Design the body of a crawler's electronics housing, for 20 m of brackish water (0.2 MPa). Lengths run along its axis from the front end; the rear end is at 194.

- A lid plugs each end: 97.95 diameter and 24 long, widening to 100.8 over the 9 next to its rim. Its O-ring is centred 19 from the end and measures 99 outside when free; its seat must be 98.
- Four M4 screws hold each lid radially, 5 from the end, at 17.5, 162.5, 248.5 and 291.5° from one side, with 90° up.
- Two clamps of 108 bore and 12 width, centred at 50 and 150, must also stop it sliding.
- The electronics need a clear bore of 93.
- Room: 65 from the axis to the deck above.
- Quantity: 12 a year.

Drawn 6061 tube of 110 × 7 is nearly the finished part. Its 96 bore passes the electronics as it comes, and only the ends and two grooves need the lathe.

The O-ring would be cut if it were pushed past the screw holes under squeeze. Each end therefore opens to 101 for the first 10, wider than the free ring. A 4 mm ramp then leads down to the 98 seat, which runs on to 26. The 4.5 holes sit in the wide mouth, on the wet side of the seal.

The 7 mm wall pays for this boring: 4.5 remains at the mouth. Pressure hardly matters, with 0.2 × 108/(2 × 6) = 1.8 MPa under the clamp grooves.

These grooves are 1 deep and 12.4 wide, so each clamp drops in with 0.2 on either side and holds the tube lengthwise without a screw into it.

The part in OpenSCAD (millimetres):

```openscad
// Electronics tube.

$fn = 240;
eps = 0.01;

CLEAR_4 = 4.5;  // clearance hole for M4
LEAD = 0.5;  // lead-in chamfer
TUBE_D = 110;
TUBE_WALL = 7;
TUBE_L = 194;
TUBE_Y = 90;
// the screw holes lie in the mouth, which is wider than the free O-ring
TUBE_SEAT_D = 98;
TUBE_MOUTH_D = 101;
TUBE_MOUTH = 10;
TUBE_RAMP = 4;
LID_SPIGOT = 24;
LID_SCREW = 5;
PORT_PITCH = 43;
// midway between the rear lid's cable sockets, which are 43 degrees apart; a lid fits one way only
LID_SCREW_ANGLES = [for (i = [-2.5, -0.5, 0.5, 2.5]) 270 + i * PORT_PITCH];
SADDLE_Y = [140, 240];
SADDLE_T = 12;
SADDLE_D = 108;
END_FLOAT = 0.2;

TUBE_BORE_D = TUBE_D - 2 * TUBE_WALL;

// Half section of the wider bore at the lower end, from the mouth inward.
module end_section() {
    polygon([
        [TUBE_BORE_D / 2 - eps, -eps],
        [TUBE_MOUTH_D / 2 + LEAD + eps, -eps],
        [TUBE_MOUTH_D / 2, LEAD],
        [TUBE_MOUTH_D / 2, TUBE_MOUTH],
        [TUBE_SEAT_D / 2, TUBE_MOUTH + TUBE_RAMP],
        [TUBE_SEAT_D / 2, LID_SPIGOT + 2],
        [TUBE_BORE_D / 2 - eps, LID_SPIGOT + 2]
    ]);
}

module groove(d, root, z, width) {
    translate([root / 2, z])
        square([(d - root) / 2 + eps, width]);
}

module bored_tube() {
    rotate_extrude()
        difference() {
            translate([TUBE_BORE_D / 2, 0])
                square([TUBE_WALL, TUBE_L]);

            end_section();
            translate([0, TUBE_L])
                mirror([0, 1])
                    end_section();

            for (y = SADDLE_Y)
                groove(TUBE_D, SADDLE_D, y - TUBE_Y - SADDLE_T / 2 - END_FLOAT, SADDLE_T + 2 * END_FLOAT);
        }
}

module radial_holes(z) {
    for (a = LID_SCREW_ANGLES)
        rotate([0, 0, a])
            translate([TUBE_D / 2 - TUBE_WALL, 0, z])
                rotate([0, 90, 0])
                    cylinder(d = CLEAR_4, h = TUBE_WALL + eps, $fn = 96);
}

difference() {
    bored_tube();
    radial_holes(LID_SCREW);
    radial_holes(TUBE_L - LID_SCREW);
}
```
